A gas analyzer's filament is a ring of 0.1 mm tungsten wire in two halves, 7.25 mm in radius, and this part joins two of their ends to a Kovar post that feeds them up to 3 A. The post's axis is 10.5 mm from the ring's centre; its 4.5 mm shank rises from a flat shoulder 6.35 mm across, on which the part lies, and the wire ends lie on the part's upper face, 1 degree either side of the line from post to centre. A grid of 5 mm radius, some 70 V more positive, stands at the ring's centre, the surroundings are high vacuum baked at 200 °C, and 600 are wanted a year.

The wire misses the post: it passes 10.5 - 7.25 = 3.25 mm from the post's axis, and the shoulder ends at 3.175. The tab therefore has to reach inward and give the wire a flat to be welded on.

It is laser-cut from 0.3 mm Kovar sheet, the post's own metal, and spot-welded to the shoulder. A 4.7 mm hole drops over the 4.5 mm shank and centres it.

The outer half is round and follows the 6.35 mm shoulder. The inner half is squared off at the full 6.35 mm width and reaches 3.7 mm from the post's axis, 0.45 mm past the wire's centre line. Each half of the filament then lies on the tab for about 2.4 mm, enough for its spot weld. A plain round washer of the shoulder's size would leave the wire's centre line off its edge.

The inner edge stays 10.5 - 3.7 - 5 = 1.8 mm from the grid.

The part in build123d (millimetres):

```python
"""Filament tab."""

from types import SimpleNamespace as Sizes
from build123d import *

FOIL_T = 0.3
FILAMENT_POST = Sizes(d=4.5, h=15, base=6.35, shoulder=5, mouth=5.2, socket=6, screw=3.2, tap=6.3)
FILAMENT_TAB = 3.7
FILAMENT_TAB_HOLE = 4.7

with BuildPart() as tab:
    with BuildSketch():
        Circle(FILAMENT_POST.base / 2)
        Rectangle(FILAMENT_TAB, FILAMENT_POST.base, align=(Align.MAX, Align.CENTER))
        Circle(FILAMENT_TAB_HOLE / 2, mode=Mode.SUBTRACT)
    extrude(amount=FOIL_T)

result = tab.part
```
